- Holds a stepping motor in line with a worm shaft and encloses their coupling.
- Datum: the adapter plate's face, on the shaft's axis; x toward the motor, y sideways, z up.
- Adapter: 58 × 40 mm, with a spigot 19.98 mm in diameter and 1.5 mm long. M4 threads at y ±24.5, z ±15; a 3.1 mm dowel hole at y = 16.
- Worm shaft ends at x = 9.5. Coupling: 16 mm in diameter, x = 2 to 22, with 7.5 mm hubs. Its set screws face up at x = 5 and 19; the second is tightened last.
- Motor: 42 mm square, 0.35 kg, 0.24 N·m. Pilot 22 × 2 mm, M3 threads 4.5 mm deep on a 31 mm square, shaft 20 mm long.
- Room: a box at y = −29.7 up to x = 8.7, then at y = −21.6. Height within ±21 mm.
- 300 a year.

The motor's shaft should fill its hub without touching the worm's. With the motor's face at x = 33 its shaft ends at 13, which fills the hub from 14.5 to 22 and leaves 3.5 mm between the shafts. So the housing is 33 mm long.

It is milled from 6061. The 20 mm bore for the spigot and the 22 mm pilot seat are bored in one setting, which puts both shafts on one line. The bore leaves 2 mm round the coupling.

A flange, 58 × 40 × 8 mm, takes the M4 screws. Behind it the body narrows to 40 mm square, 1.6 mm clear of the box.

The motor's screws enter from the flange side, sunk 6.5 mm. M3 × 30 screws then reach 3.5 mm into the 4.5 mm threads and don't bottom.

Two 3.5 mm holes in the top, at x = 5 and 19, let a key reach the set screws. A pressed dowel clocks the housing.

The model, in CadQuery:

```python
"""Coupling housing, from the adapter's face. Its z runs toward the motor (the brief's x), its x is the brief's y, and its y is up."""

import cadquery as cq

CLEAR = {2: 2.4, 2.5: 2.9, 3: 3.4, 4: 4.5}  # clearance holes
SPOTFACE = {3: (6.2, 3.4), 4: (7.5, 4.4)}  # counterbores for cap screws: diameter, depth
EDGE = 0.3  # broken edges
LEAD_IN = 0.5  # chamfer at seats and spigots
DOWEL_TIGHT = 2.98
DOWEL_CORE, DOWEL_DEPTH, REAM_SHORT = 2.8, 5, 0.6
PLATE_W = 58
PLATE_H = 40
PLATE_EDGE = 1
SPIGOT_D = 20
LINE_DOWEL = [(16, 0)]  # the dowel pressed in here clocks the housing to the adapter
HOUSING_L, HOUSING_FLANGE = 33, 8
FLANGE_HOLES = [(x, y) for x in (-24.5, 24.5) for y in (-15, 15)]
KEY_D = 3.5
KEY_HOLES = [(z, 0) for z in (5, 19)]  # over the coupling's set screws
PILOT_D, PILOT_L = 22, 2
MOTOR_HOLES = [(x, y) for x in (-15.5, 15.5) for y in (-15.5, 15.5)]
MOTOR_SPOT_DEPTH = 6.5

ADAPTER_FACE = cq.Workplane(cq.Plane(origin=(0, 0, 0), xDir=(1, 0, 0), normal=(0, 0, -1)))
FLANGE_FACE = cq.Workplane("XY", origin=(0, 0, HOUSING_FLANGE))
TOP_SIDE = cq.Workplane("ZX", origin=(0, PLATE_H / 2, 0))


def plate(width, height, thickness):
    return (
        cq.Workplane("XY")
        .box(width, height, thickness, centered=(True, True, False))
        .edges("|Z")
        .chamfer(PLATE_EDGE)
    )


# spigot bore and pilot seat, with their lead-ins
seat_z = HOUSING_L - PILOT_L - 0.5
bore = (
    cq.Workplane("XZ")
    .polyline(
        [
            (0, 0),
            (SPIGOT_D / 2 + LEAD_IN, 0),
            (SPIGOT_D / 2, LEAD_IN),
            (SPIGOT_D / 2, seat_z),
            (PILOT_D / 2, seat_z),
            (PILOT_D / 2, HOUSING_L - LEAD_IN),
            (PILOT_D / 2 + LEAD_IN, HOUSING_L),
            (0, HOUSING_L),
        ]
    )
    .close()
    .revolve(360, (0, 0, 0), (0, 1, 0))
)

housing = (
    plate(PLATE_W, PLATE_H, HOUSING_FLANGE)
    .union(plate(PLATE_H, PLATE_H, HOUSING_L))
    .cut(bore)
)
housing = (
    housing.copyWorkplane(ADAPTER_FACE)
    .pushPoints(MOTOR_HOLES)
    .cboreHole(CLEAR[3], SPOTFACE[3][0], MOTOR_SPOT_DEPTH)
)
housing = (
    housing.copyWorkplane(ADAPTER_FACE)
    .pushPoints(LINE_DOWEL)
    .cskHole(DOWEL_TIGHT, DOWEL_TIGHT + 2 * EDGE, 90, depth=DOWEL_DEPTH)
)
housing = (
    housing.copyWorkplane(ADAPTER_FACE)
    .pushPoints(LINE_DOWEL)
    .hole(DOWEL_CORE, DOWEL_DEPTH + REAM_SHORT)
)
housing = (
    housing.copyWorkplane(FLANGE_FACE)
    .pushPoints(FLANGE_HOLES)
    .cboreHole(CLEAR[4], *SPOTFACE[4])
)
housing = (
    housing.copyWorkplane(TOP_SIDE)
    .pushPoints(KEY_HOLES)
    .hole(KEY_D, PLATE_H / 2)
)

result = housing
```
